- The hub on which a carrier robot's welded swing arm turns.
- Datum: the hub's inboard end, distances outward along the pivot.
- Bushes: one pressed in at each end, 44 mm outside and 24 mm deep, with a flange 53 mm across and 2 mm thick.
- Thrust caps: faces 148.2 mm apart, with 0.1 mm of play wanted at each flange. Each has a mud lip of 61 mm bore that reaches 5 mm from its face, and presses an O-ring of 54 x 2.5 mm on the hub's end.
- Arm plates: 6 mm steel from 10 to 16 mm, and 10 mm steel from 92 to 102 mm.
- Load: 7.9 kN upward at the wheel, 240 mm outboard of the hub's middle. As spring and bump stop push the arm down, the pivot also holds the hub up with 6.8 kN.
- Mud and water outside; swings through 20 degrees. 100 a year.

The caps fix the length: 148.2 less two flanges and the play leaves 144 mm. An outside diameter of 60 mm runs just inside the 61 mm mud lips and gives the O-rings a flat end face to seal on.

The wheel's offset makes 7.9 kN x 240 mm = 1.9 kNm, which the bushes, 120 mm apart, take as a couple of about 16 kN. The 6.8 kN adds to the inner bush, which lies within the thin plate, and relieves the outer one. That one sits 30 mm beyond the thick plate. The 8 mm wall then sees at most 480 Nm / 15,000 mm³ = 32 MPa.

S355 tube welds readily to the arm's plates. It is sawn 2 mm too long, and its ends are faced square to the 44 mm bore, and the bore finished, only after the arm is welded. Otherwise weld shrinkage would pull the two bushes out of line and tip their flanges, which have only 0.1 mm of play. Chamfers of 0.5 mm lead the bushes in.

The part in FreeCAD (millimetres):

```python
"""Pivot tube."""

import FreeCAD as App
import Part
from FreeCAD import Vector

BUSH = (44, 26)
PIVOT_TUBE_D, PIVOT_TUBE_X = 60, (188, 332)


def turned(profile):
    """Revolves a profile of (radius, z)."""
    points = [Vector(r, 0, z) for r, z in profile]
    face = Part.Face(Part.makePolygon(points + points[:1]))
    return face.revolve(Vector(0, 0, 0), Vector(0, 0, 1), 360)


PIVOT_TUBE_L = PIVOT_TUBE_X[1] - PIVOT_TUBE_X[0]

inner, outer = BUSH[0] / 2, PIVOT_TUBE_D / 2
result = turned([(inner + 0.5, 0), (outer - 1, 0), (outer, 1), (outer, PIVOT_TUBE_L - 1), (outer - 1, PIVOT_TUBE_L), (inner + 0.5, PIVOT_TUBE_L),
                 (inner, PIVOT_TUBE_L - 0.5), (inner, 0.5)])

Part.show(result)
```
